What it does: closes and stiffens the front edge of a cabinet's floor panel, below two doors.

- Datum: the floor panel's upper front edge, at its centre.
- The floor is 15 thick. Its connectors are at x = ±112 and ±336, its dowels at x = ±272, all 7.5 down.
- The cabinet's sides stand 868 apart. Each has a bolt 7.5 in front of the floor's edge and 24.5 down, and a dowel 12.5 in front and 9 down.
- Fittings: 15 mm cams, on bolts that reach 24 in from the joint and screw into 5 mm holes; 6 x 30 dowels.
- The doors' outer faces are 25 in front of the floor's edge; their lower edges are 2.5 above the floor.
- The ground is 102 down and gets mopped; stay at least 50 above it.
- Load: half of 24 kg spread on the floor, 118 N. A leg props the floor in mid-span, 217 behind its front edge. An upright divider, 18 thick and screwed to the floor above the leg, carries that support forward; it ends level with the doors' outer faces.
- 10,000 a year, assembled by the buyer.

I make the rail 25 thick, so that its face lines up with the doors above, and 36 high. The floor takes the upper 15 mm, and the 21 mm beneath it is room for a 15 mm cam at each end, still reachable once the floor is on. The underside stays 66 above the ground.

Taking each half as a 434 span with 59 N on it, the rail sags about 0.2 mm.

It is MDF, ripped to one plain section, cut to 868, bored and painted. The rear face has four 5 mm bolt holes and two 6 mm dowel holes, all 12 deep, so the front stays clean. Each end has an 8 mm bolt hole that runs to the cam bore, 24 in, and a 6 mm dowel hole 19 deep. The cam bores also open to the rear.

The model, in FreeCAD:

```python
"""Lower front rail. The origin is its middle, with Y to the rear and Z up; the brief's datum is at (0, 12.5, 18)."""

import FreeCAD as App
import Part
from FreeCAD import Vector

BOARD, THICK = 15, 25
INSIDE = 868  # between the cabinet's sides
RAIL_H = 36
CAM_D = 15
CAM_DEEP = 12
CAM_B = 24
BOLT_HOLE, BOLT_BORE = 5, 8  # its bolt's thread in one board, and its shank in the next
DOWEL_D = 6
FACE_DEEP = 12
EDGE_DEEP = 19
SIDES = (-1, 1)
WALL = INSIDE / 2
FLOOR_MID = RAIL_H / 2 - BOARD / 2
BOLT_Y = THICK / 2 - BOARD / 2
BOLT_Z = -RAIL_H / 2 + 11.5
DOWEL_Z = -RAIL_H / 2 + 27


def drill(places, direction, d, depth):
    """Round cutters from a face of the rail into it."""
    return [Part.makeCylinder(d / 2, depth, place, direction) for place in places]


def bolt_holes(rail):
    """The face side of a joint."""
    forward = Vector(0, -1, 0)
    cams = [Vector(s * x, THICK / 2, FLOOR_MID) for x in (112, 336) for s in SIDES]
    dowels = [Vector(s * 272, THICK / 2, FLOOR_MID) for s in SIDES]
    return rail.cut(
        drill(cams, forward, BOLT_HOLE, FACE_DEEP)
        + drill(dowels, forward, DOWEL_D, FACE_DEEP)
    )


def cam_holes(rail):
    """The edge side of a joint."""
    cams = [Vector(s * (WALL - CAM_B), THICK / 2, BOLT_Z) for s in SIDES]
    cutters = drill(cams, Vector(0, -1, 0), CAM_D, CAM_DEEP)
    for s in SIDES:
        inward = Vector(-s, 0, 0)
        cutters += drill([Vector(s * WALL, BOLT_Y, BOLT_Z)], inward, BOLT_BORE, CAM_B)
        cutters += drill([Vector(s * WALL, 0, DOWEL_Z)], inward, DOWEL_D, EDGE_DEEP)
    return rail.cut(cutters)


rail = Part.makeBox(INSIDE, THICK, RAIL_H, Vector(-INSIDE / 2, -THICK / 2, -RAIL_H / 2))
rail = bolt_holes(rail)
rail = cam_holes(rail)

result = rail
Part.show(result)
```
